- Holds a stabilised camera in front of a drone's battery cage.
- Distances are from the cage's front face and from the centre line.
- Two blocks on the cage carry it from below, with M3 threads 13 mm ahead and 40 mm to each side.
- The camera's mount hangs underneath. Its top is 38 mm long and 52 mm wide, centred 43 mm ahead, with four M3 threads on a 24 mm square.
- Camera and mount weigh 171 g.
- One 3 mm lead, with its plug, rises from the mount into the hub. It needs a way of 12 mm clear bore, lined with rubber.
- Outdoors, with rotor vibration and spray.
- 200 a year.

The load is small: at 2 g the camera puts 3.4 N on the plate, 30 mm beyond its screws, or 0.1 N m. A flat plate of 6061, 2 mm thick, sees about 2 MPa, so I need no bent edges and simply laser-cut it.

It is 62 mm long, which ends it level with the front of the camera's mount, and 104 mm wide, which leaves 12 mm beyond each block's screw. Every screw goes in from above through a 3.4 mm hole, two into the blocks and four into the mount, so the camera comes off with one key.

The lead's 16 mm hole takes a grommet with a 12 mm bore. I put it 14 mm ahead and 16 mm to the right, behind the mount and between the blocks, where the lead can rise straight to the hub.

The part in build123d (millimetres):

```python
"""Shelf. x runs forward from 100 mm behind the cage's front face, y to the left from the centre line, z up from the plate's underside."""

from build123d import *

CLEAR = {3: 3.4, 4: 4.5}
SHELF_WAY = (16, 12)
CAGE_T = 2
CAGE_X = 98
BLOCK = 10
BLOCK_UP_AT = 13
SHELF_Z, SHELF_L, SHELF_W, SHELF_BLOCK_Y = 524, 62, 104, 40
CAMERA_X = 143
CAMERA_PITCH = 24
CAMERA_WAY = (114, -16)
BOTH = (-1, 1)
CAMERA_HOLES = [(CAMERA_X + i * CAMERA_PITCH / 2, j * CAMERA_PITCH / 2) for i in BOTH for j in BOTH]
SHELF_BLOCKS = [(j * SHELF_BLOCK_Y, SHELF_Z - BLOCK / 2) for j in BOTH]
SHELF_HOLES = [(CAGE_X + CAGE_T + BLOCK_UP_AT, y) for y, _ in SHELF_BLOCKS]

root = CAGE_X + CAGE_T
with BuildPart() as plate:
    with BuildSketch():
        with Locations((root + SHELF_L / 2, 0)):
            RectangleRounded(SHELF_L, SHELF_W, 2)
        with Locations(*SHELF_HOLES, *CAMERA_HOLES):
            Circle(CLEAR[3] / 2, mode=Mode.SUBTRACT)
        with Locations(CAMERA_WAY):
            Circle(SHELF_WAY[0] / 2, mode=Mode.SUBTRACT)
    extrude(amount=CAGE_T)

result = plate.part
```
